Please design the front half of a toy robot's trunk, 60,000 a year. The datum is the middle of the seam with the back half; x right, y back, z up, in mm.

- A 34 ball, seen from the front, turns on 5.2 trunnions along x at y −11, z 0, ending at x ±20. A cover closes them from behind, with 5.4 sockets, 1 deep, at x ±24.
- Neck: upright 16 journal, 22 flange below z 23.8.
- Arms: 10 journals through x ±32.6, z 13.1, rising 7° outward; 17 flanges 5.9 to 10.9 inside.
- Legs: 8.5 rods entering at x ±19.45, z −34.3, leaning 7° inward as they rise, 22 long inside, with 11 flanges from 1.95 to 3.6 and from 5.85 to 7.55 up. From 13.5 up they have front and back flats 6 apart, crossed by a 2.6 screw at 18.
- The back half's screws arrive at x ±15.5, z 16 and x 0, z −28.

Worst load: 90 N fore or aft on a leg, 54 below its entry. Children chew it.

Neck, arms and legs all cross the seam, so I make each seat as a half that is open to the back. The shell then comes out of a two-plate mould along y without slides. ABS is tough and can be coloured through, so no paint meets a mouth.

Walls are 1.9 mm at the sides and 1.7 mm in front. The ball drops in from behind, through a 35 mm window with a raised bezel, into trunnion seats of 5.5 mm. Turning journals get 0.3 mm of play on the diameter.

The legs must not move, so their round seats are 0.08 mm tight. The pull makes 90 × 54 = 4.9 N m. Over the 17 mm from the hip's floor to the leg's screw that is about 285 N, so a bulkhead, a gusset and a 6 mm screw boss stand there.

A tongue 1.5 mm high locates the back half. Vents, hexagonal bolts, pipe and coil are ornament, all drafted along y.

CAD program (build123d, mm):

```python
"""Torso front."""

from functools import cache
from math import cos, hypot, radians, sin, sqrt, tan
from build123d import *

WALL, FACE_WALL, BACK_WALL = 1.9, 1.7, 1.4
RIB = 1.0  # at its top
DRAFT = 1.5  # degrees, on the shells' sides
RIB_DRAFT = 0.7  # degrees, on ribs, bosses, bores and the shells' insides
CROWN = tan(radians(2))  # the ends of drums that lie in a parting plane are shallow cones, for draft
LIP_H, LIP_T, LIP_PLAY, REBATE_H = 1.5, 0.9, 0.1, 1.7  # the step where two shells meet
PLAY = 0.15  # on the radius of a turning joint
PINCH = 0.04  # a seat that grips is so much tight on each side
LEAD_IN = 0.4  # on tongues, sockets and the mouths of seats
PILOT_D, CLEAR_D, BOSS_D, HIP_BOSS_D, WELL_D, WELL_WALL = 2.08, 2.9, 5.2, 6, 5.6, 1
BOSS_TOP = 2  # a well reaches this far past the seam, to its boss
PILOT_FLOOR = 1.5
NECK_R, NECK_Z = 13, 132
JOURNAL_R = 8
BALL_Z = 104.5
CHEST_OUTLINE = dict(top=26.2, top_corner=(27, 25.8), side=(30.4, -1.2), bottom_corner=(30.6, -22), bottom=-25.3, corner=5)
CHEST_FRONT, CHEST_BACK = 21, 19
CHEST_R, CHEST_EDGE = 110, 4
BROW_Y, BROW_Z, BROW_SLOPE = -18.6, 22.2, 36
COLLAR_TOP = NECK_Z - 0.5 - BALL_Z
SHOULDER_X, SHOULDER_Z, SHOULDER_R, SHOULDER_TILT = 32.6, 13.1, 13.5, 7
SHOULDER_POCKET = 3.8  # its inner side, from the boss's face
HIP_X, HIP_Z, HIP_R, HIP_H, HIP_TAPER, LEG_SPLAY = 19.45, 70.2, 10.9, 14, 7, 7
PELVIS_Z, PELVIS_R, PELVIS_TOP_R, PELVIS_H = 72.4, 11, 16.5, 11
WINDOW_R, BEZEL_R, BEZEL_Y = 17.5, 19.7, -20.4
VENT_AT, VENT_ANGLE, VENT_PITCH, VENT_W, VENT_LENGTHS, VENT_DEPTH = (18.25, 18.5), 42, 2.8, 1.7, (6.2, 7.4, 6.2), 0.8
BOLT_AT, BOLT_R, BOLT_Y, BOLT_DOME_R, BOLT_DOME_H = (18.85, -17.3), 3.75, -19.3, 2.5, 1.7
PIPE_D, PIPE_KNEE_X, PIPE_Y, TRIM_ROOT_Y = 1.4, 12.2, -18.9, -16.3
COIL_Z, COIL_L, COIL_H, COIL_Y, COIL_PITCH, COIL_GROOVES = -22.9, 14, 4.5, -20.2, 2.3, 5
ROOF_RIB_AT, ROOF_RIB_W = (13.2, 24), 4.6  # beside the neck
TORSO_SCREWS, PELVIS_SCREW_Z = [(-15.5, 16), (15.5, 16)], -28  # two more pass through the legs
BALL_Y = -11
TRUNNION_R = 2.6
TRUNNION_X = 20
CUP_SOCKET = 1
CUP_SCREWS = [(-24, 0), (24, 0)]
PIVOT_R = 5
LEG_R = 4.25
LEG_ENDS = (-50.5, 22)
HIP_RIB_H, HIP_RIB_T, HIP_RIB = 8.5, 1.5, (-17.5, 9.5)  # a bulkhead from the pelvis screw to the hip's outer wall
HIP_GUSSET_T, HIP_WEB = 2.2, (11.5, 8.3)  # the web's foot, up the leg and outward from it
HIP_SCREW_H, LEG_FLATS, LEG_FLATS_H, SADDLE = 18, 6, 13.5, (-7, 14)  # a screw clamps its flats, in a saddle rib that reaches so far inward and outward
SIDES = (-1, 1)


def across(y, x=0, z=0):
    """The plane at y that looks to the front."""
    return Plane((x, y, z), (1, 0, 0), (0, -1, 0))


def sideways(side, x=0, y=0, z=0):
    """The plane at side * x that looks outward; its y is up."""
    return Plane((side * x, y, z), (0, side, 0), (side, 0, 0))


def shoulder_plane(side):
    """On the face of a shoulder boss, in the torso; its y runs up the arm."""
    return Plane((side * SHOULDER_X, 0, SHOULDER_Z), (0, side, 0), (side * cos(radians(SHOULDER_TILT)), 0, sin(radians(SHOULDER_TILT))))


def leg_plane(side, x=0, z=0):
    """Under a hip, looking up the leg, for a piece whose origin is at x, z; its x runs outward."""
    s, c = sin(radians(LEG_SPLAY)), cos(radians(LEG_SPLAY))
    return Plane((side * HIP_X - x, 0, HIP_Z - z), (side * c, 0, s), (-side * s, 0, c))


def mirrored(*corners):
    """The corners of an outline's right half, followed by those of its left."""
    return [*corners, *[(-x, y) for x, y in reversed(corners)]]


def lathe(points, radii=None):
    """A solid about Z from (radius, height) corners; radii rounds the corners that it numbers, or chamfers them if no larger than a lead-in."""
    with BuildPart() as part:
        with BuildSketch(Plane.XZ) as section:
            with BuildLine():
                Polyline(points, close=True)
            make_face()
            for k, radius in (radii or {}).items():
                (fillet if radius > LEAD_IN else chamfer)(section.vertices().sort_by_distance(points[k])[0], radius)
        revolve(axis=Axis.Z)
    return part.part


def drum(r, low, high, edge=0, top_r=None):
    """A round body about Z with crowned ends; low and high are the heights of its rims."""
    top_r = top_r or r
    return lathe([(0, low - r * CROWN), (r, low), (top_r, high), (0, high + top_r * CROWN)], {1: edge, 2: edge} if edge else None)


def post(r, length):
    """A boss or core pin with its tip on z = 0, growing toward its root at z = length."""
    return Solid.make_cone(r, r + length * tan(radians(RIB_DRAFT)), length)


def rib(width, thickness, length):
    """A rib with its top on z = 0, growing toward its root at z = length."""
    grow = 2 * length * tan(radians(RIB_DRAFT))
    return Solid.make_loft([Wire.make_rect(width, thickness), Wire.make_rect(width + grow, thickness + grow, Plane.XY.offset(length))])


def bowed(top, top_corner, side, bottom_corner, bottom, corner, inset):
    """A four-sided outline of arcs with round corners, the same left and right."""
    left = lambda p: (-p[0], p[1])
    with BuildSketch(Plane.XZ) as outline:
        with BuildLine():
            ThreePointArc(left(bottom_corner), (0, bottom), bottom_corner)
            ThreePointArc(bottom_corner, side, top_corner)
            ThreePointArc(top_corner, (0, top), left(top_corner))
            ThreePointArc(left(top_corner), left(side), left(bottom_corner))
        make_face()
        fillet(outline.vertices(), corner)
        if inset:
            offset(amount=-inset)
    return Face(Wire([Edge.make_three_point_arc(arc @ 0, arc @ 0.5, arc @ 1) for arc in outline.sketch.edges()]))


def dome(depth, radius, inset=0):
    """The sphere whose cap, at y = -depth, is a shell's face."""
    return Pos(0, radius - depth, 0) * Solid.make_sphere(radius - inset)


def dome_y(depth, radius, x, z):
    return radius - depth - sqrt(radius**2 - x**2 - z**2)


def cushion(outline, depth, radius, edge, inset, back):
    """The front half of a rounded box with drafted sides and a domed face; a back's face is the thinner."""
    with BuildPart() as part:
        extrude(bowed(**outline, inset=inset), depth + 1, dir=(0, -1, 0))
        draft(part.faces().filter_by(GeomType.CYLINDER), Plane.XZ, RIB_DRAFT if inset > WALL / 2 else DRAFT)
        add(dome(depth, radius, inset * (BACK_WALL if back else FACE_WALL) / WALL), mode=Mode.INTERSECT)
        fillet(part.faces().filter_by(GeomType.SPHERE)[0].edges(), edge - inset)
    return part.part


def seam_faces(body, plane):
    return body.faces().filter_by(plane).filter_by(lambda face: abs(plane.to_local_coords(face.center()).Z) < 1e-4)


def shell(body, plane, tongue, fittings=()):
    """Hollows body(inset), which stands on the plane, adds the fittings, and gives its rim a chamfered tongue or the rebate for one."""
    with BuildPart() as part:
        add(body(0))
        if tongue:
            with BuildPart(mode=Mode.PRIVATE) as lip:
                extrude(seam_faces(body(WALL - LIP_T), plane), LIP_H, dir=-plane.z_dir)
                chamfer(seam_faces(lip.part, plane.offset(-LIP_H))[0].edges(), LEAD_IN)
            add(lip.part)
            add(body(WALL), mode=Mode.SUBTRACT)
            extrude(seam_faces(body(WALL), plane), LIP_H, dir=-plane.z_dir, mode=Mode.SUBTRACT)
        else:
            add(body(WALL), mode=Mode.SUBTRACT)
        for fitting in fittings:
            add(fitting)
        if not tongue:
            extrude(seam_faces(body(WALL - LIP_T - LIP_PLAY), plane), REBATE_H, dir=plane.z_dir, mode=Mode.SUBTRACT)
    return part.part


def seat(r, low, high, flats=0):
    """A stem about Z or its room, round or with two flats."""
    with BuildPart() as part:
        with BuildSketch(Plane.XY.offset(low)):
            Circle(r)
            if flats:
                Rectangle(4 * r, flats, mode=Mode.INTERSECT)
        extrude(amount=high - low)
    return part.part


def mouth(r, low, high, clear_lip):
    """The lead-in of a seat about Z that is split on y = 0; clear_lip opens the tongue beside it, which lies along +Y."""
    with BuildPart() as part:
        with BuildSketch(Plane.XY.offset(low)):
            Polygon(mirrored((r - 1, -2.4), (r + LEAD_IN, 0), (r + LEAD_IN if clear_lip else r - 1, 2.4)), align=None)
        extrude(amount=high - low)
    return part.part


def split_seat(r, low, high, clear_lip, flats=0):
    """The room of a stem between two shells, with its lead-in."""
    with BuildPart() as part:
        add([seat(r, low, high, flats), mouth(r, low, high, clear_lip)])
    return part.part


def boss(d, length):
    """A screw's boss with a chamfered tip on z = 0."""
    return lathe([(0, 0), (d / 2 - 0.3, 0), (d / 2, 0.3), (d / 2 + length * tan(radians(RIB_DRAFT)), length), (0, length)])


def pilot_hole(depth):
    """A screw's pilot hole with its lead-in, from the boss's top at z = 0."""
    return lathe([(0, -0.1), (CLEAR_D / 2, -0.1), (PILOT_D / 2, 0.5), (PILOT_D / 2 - depth / 100, depth), (0, depth)])


def backward(y, x=0, z=0):
    """The plane at y that looks to the back."""
    return Plane((x, y, z), (1, 0, 0), (0, 1, 0))


def shoulder_pocket():
    """Between a shoulder boss's face and the torso's side, so that the pivot has two seats; it narrows away from the seam."""
    taper = SHOULDER_R * tan(radians(RIB_DRAFT))
    with BuildPart() as part:
        with BuildSketch(Plane.XZ):
            Polygon((0, -SHOULDER_POCKET), (SHOULDER_R, taper - SHOULDER_POCKET), (SHOULDER_R, -WALL - taper), (0, -WALL), align=None)
            mirror(about=Plane.YZ)
        extrude(amount=SHOULDER_R, both=True)
        Cylinder(SHOULDER_R - WALL, SHOULDER_R, mode=Mode.INTERSECT)
    return part.part


@cache
def torso_body(inset, back=False):
    """One half of the torso, solid, inset from its outside."""
    with BuildPart() as chest:
        add(cushion(CHEST_OUTLINE, CHEST_BACK if back else CHEST_FRONT, CHEST_R, CHEST_EDGE, inset, back))
        if not back:
            brow = Plane((0, BROW_Y, BROW_Z), z_dir=(0, sin(radians(BROW_SLOPE)), -cos(radians(BROW_SLOPE)))).offset(inset)
            split(bisect_by=brow)
    pocket = shoulder_pocket()
    with BuildPart() as part:
        add(chest.part)
        with Locations(*[shoulder_plane(s) for s in SIDES]):
            if inset < WALL - 0.5:
                add(drum(SHOULDER_R - inset, -9, -inset, max(0.9 - inset, 0.5)))
            elif inset == WALL:
                add(pocket)
        with Locations(*[leg_plane(s, z=BALL_Z) for s in SIDES]):
            add(drum(HIP_R - inset, inset, HIP_H + inset, 2.6 - inset, HIP_R - inset - HIP_H * tan(radians(HIP_TAPER))))
        low = PELVIS_Z - BALL_Z + inset
        add(drum(PELVIS_R - inset * 0.6, low, low + PELVIS_H, 2.4 - inset, PELVIS_TOP_R - inset))
        split(bisect_by=Plane.XZ)
    return part.part.mirror(Plane.XZ) if back else part.part


def torso_seats(grow=0.0, clear_lip=False):
    """The bearings of the neck and the arms, and the seats that grip each leg in the hip's floor, in its bulkhead and at its flats."""
    arms = [shoulder_plane(s).location * Rot(Z=-90 * s) * split_seat(PIVOT_R + PLAY + grow, -8, 4, clear_lip) for s in SIDES]
    hips = [leg_plane(s, z=BALL_Z).location * Rot(Z=90 - 90 * s) for s in SIDES]
    rooms = [split_seat(LEG_R - PINCH + grow, -4, WALL + 1, clear_lip), split_seat(LEG_R - PINCH + grow, HIP_RIB_H - 2, HIP_RIB_H + 2, clear_lip),
             split_seat(LEG_R + grow, LEG_FLATS_H, LEG_ENDS[1] + 1, clear_lip, LEG_FLATS + 2 * grow)]
    return [split_seat(JOURNAL_R + PLAY + grow, COLLAR_TOP - 6, COLLAR_TOP + 1, clear_lip), *arms, *[hip * room for hip in hips for room in rooms]]


HIP_SCREWS = [(top.X, top.Z) for top in (leg_plane(s, z=BALL_Z).offset(HIP_SCREW_H).origin for s in SIDES)]


def torso_half(back):
    """What the two torso shells share: wall, lip, neck collar, ribs and seats."""
    half = backward(0) if back else across(0)
    with BuildPart() as collar:
        add(drum(NECK_R + 0.1, CHEST_OUTLINE["top"] - 0.55, COLLAR_TOP, 0.3))
        split(bisect_by=half)
    with BuildPart() as ribs:
        for s in SIDES:
            leg = leg_plane(s, z=BALL_Z)
            on_leg = lambda height, out=0: Plane(leg.offset(height).origin + leg.x_dir * out, leg.x_dir, half.z_dir)
            inward, outward = SADDLE[0] if back else 0, SADDLE[1]  # the front leaves room for the ball's cup
            add(on_leg(HIP_RIB_H, sum(HIP_RIB) / 2) * rib(HIP_RIB[1] - HIP_RIB[0], HIP_RIB_T, 16))
            add(on_leg(HIP_SCREW_H, (inward + outward) / 2) * rib(outward - inward, RIB + 0.1, CHEST_FRONT))
            # a gusset ties the screw's boss or well to the bulkhead, clear of the leg, and a web carries the hip's wall on to the saddle
            add(on_leg((HIP_WEB[0] + HIP_SCREW_H) / 2, HIP_WEB[1]) * rib(RIB + 0.2, HIP_SCREW_H - HIP_WEB[0], CHEST_FRONT))
            add(on_leg((HIP_RIB_H + HIP_SCREW_H) / 2).offset(LEG_R + 2 * PLAY) * rib(HIP_GUSSET_T, HIP_SCREW_H - HIP_RIB_H, CHEST_FRONT))
            add(on_leg(HIP_SCREW_H).offset(LEG_FLATS / 2) * post(WELL_D / 2 + WELL_WALL if back else HIP_BOSS_D / 2, CHEST_FRONT))
            add(Plane((s * ROOF_RIB_AT[0], 0, ROOF_RIB_AT[1]), (0, 0, 1), half.z_dir) * rib(ROOF_RIB_W, RIB, CHEST_FRONT))
        if back:
            add(backward(0, 0, PELVIS_SCREW_Z) * post(WELL_D / 2 + WELL_WALL, CHEST_BACK))
        add(torso_body(WALL - 0.3, back), mode=Mode.INTERSECT)
    with BuildPart() as part:
        add(shell(lambda inset: torso_body(inset, back), half, tongue=not back, fittings=[collar.part, ribs.part]))
        add(torso_seats(clear_lip=not back), mode=Mode.SUBTRACT)
    return part.part


def chest_y(x, z):
    return dome_y(CHEST_FRONT, CHEST_R, x, z)


def trunnion_seat(grow=0.0):
    return sideways(1, 0, BALL_Y) * seat(TRUNNION_R + PLAY + grow, -TRUNNION_X - 2 * PLAY, TRUNNION_X + 2 * PLAY)


pelvis = across(REBATE_H, 0, PELVIS_SCREW_Z)
with BuildPart() as inside:
    with Locations(*[across(-BOSS_TOP, x, z) for x, z in TORSO_SCREWS], *[across(BALL_Y + CUP_SOCKET, x, z) for x, z in CUP_SCREWS]):
        add(boss(BOSS_D, CHEST_FRONT))
    with Locations(pelvis):
        add([post(BOSS_D / 2, CHEST_FRONT), Pos(Y=-1.5) * rib(BOSS_D - 0.6, 3, CHEST_FRONT)])
    with Locations(across(BALL_Y)):
        add(post(WINDOW_R + WALL - 0.3, CHEST_FRONT))
        # webs tie the upper bosses to the window's collar
        for x, z in TORSO_SCREWS:
            add(Rot(Z=Vector(1, 0).get_signed_angle(Vector(x, z), Vector(0, 0, 1))) * Pos(hypot(x, z) - BOSS_D / 2, 0, 0.3) * rib(3, 3.4, CHEST_FRONT))
    add(torso_body(WALL - 0.3).fuse(pelvis * post(BOSS_D, REBATE_H)), mode=Mode.INTERSECT)
with BuildPart() as vents:
    with BuildSketch(across(-CHEST_FRONT)):
        for s in SIDES:
            with Locations(Pos(s * VENT_AT[0], VENT_AT[1]) * Rot(Z=-s * VENT_ANGLE)):
                for k, length in enumerate(VENT_LENGTHS):
                    with Locations(((k - 1) * VENT_PITCH, 0)):
                        RectangleRounded(VENT_W, length, 0.4)
    extrude(amount=-6, taper=1)
    add(dome(CHEST_FRONT, CHEST_R, VENT_DEPTH), mode=Mode.SUBTRACT)
with BuildPart() as pipe:
    with BuildSketch(across(TRIM_ROOT_Y)):
        with BuildLine():
            FilletPolyline((-BOLT_AT[0], BOLT_AT[1]), (-PIPE_KNEE_X, COIL_Z), (PIPE_KNEE_X, COIL_Z), BOLT_AT, radius=2)
            offset(amount=PIPE_D / 2)
        make_face()
    extrude(amount=TRIM_ROOT_Y - PIPE_Y, taper=1)
    fillet(pipe.edges().group_by(Axis.Y)[0], 0.6)
with BuildPart() as coil:
    with BuildSketch(across(COIL_Y, 0, COIL_Z)):
        Rectangle(COIL_L, COIL_H - 0.2)
    extrude(amount=-8, taper=-1)
    fillet(coil.edges().filter_by(Axis.X).group_by(Axis.Y)[0], 1.8)
    with Locations((0, COIL_Y - 0.05, COIL_Z)), GridLocations(COIL_PITCH, 0, COIL_GROOVES, 1):
        Cylinder(0.6, 2 * COIL_H, mode=Mode.SUBTRACT)
with BuildPart() as trim:
    add([pipe.part, coil.part])
    with BuildSketch(*[across(TRIM_ROOT_Y, s * BOLT_AT[0], BOLT_AT[1]) for s in SIDES]):
        RegularPolygon(BOLT_R, 6)
    extrude(amount=TRIM_ROOT_Y - BOLT_Y, taper=1)
    for s in SIDES:
        with Locations(across(BOLT_Y, s * BOLT_AT[0], BOLT_AT[1])):
            add(lathe([(0, -1), (BOLT_DOME_R + 0.05, -1), (BOLT_DOME_R - 0.05, BOLT_DOME_H), (0, BOLT_DOME_H)], {2: 1.5}))
            with Locations(Pos(Z=1.1) * Rot(Z=s * 45)):
                add(rib(3 * BOLT_DOME_R, 0.7, 1), mode=Mode.SUBTRACT)
    add(across(0) * lathe([(0, 18), (BEZEL_R + 0.3, 18), (BEZEL_R - 0.2, -BEZEL_Y), (0, -BEZEL_Y)], {2: 0.9}))
    add(torso_body(WALL - 0.3), mode=Mode.SUBTRACT)
with BuildPart() as part:
    add(torso_half(back=False))
    add(inside.part)
    add(trim.part)
    add(vents.part, mode=Mode.SUBTRACT)
    with Locations(across(0)):
        add(lathe([(0, 9), (WINDOW_R - 0.2, 9), (WINDOW_R, -BEZEL_Y - 0.5), (WINDOW_R + 0.6, -BEZEL_Y + 0.1), (WINDOW_R + 0.6, 24), (0, 24)]), mode=Mode.SUBTRACT)
    add(trunnion_seat(), mode=Mode.SUBTRACT)
    for x, z in TORSO_SCREWS:
        add(across(-BOSS_TOP, x, z) * pilot_hole(-chest_y(x, z) - WALL - 0.2 - BOSS_TOP), mode=Mode.SUBTRACT)
    for x, z in HIP_SCREWS:
        add(across(-LEG_FLATS / 2, x, z) * pilot_hole(-chest_y(x, z) - PILOT_FLOOR - LEG_FLATS / 2), mode=Mode.SUBTRACT)
    add(pelvis * pilot_hole(PELVIS_R), mode=Mode.SUBTRACT)
    for x, z in CUP_SCREWS:
        add(across(BALL_Y + CUP_SOCKET, x, z) * pilot_hole(BALL_Y + CUP_SOCKET - chest_y(x, z) - PILOT_FLOOR), mode=Mode.SUBTRACT)

result = part.part
```
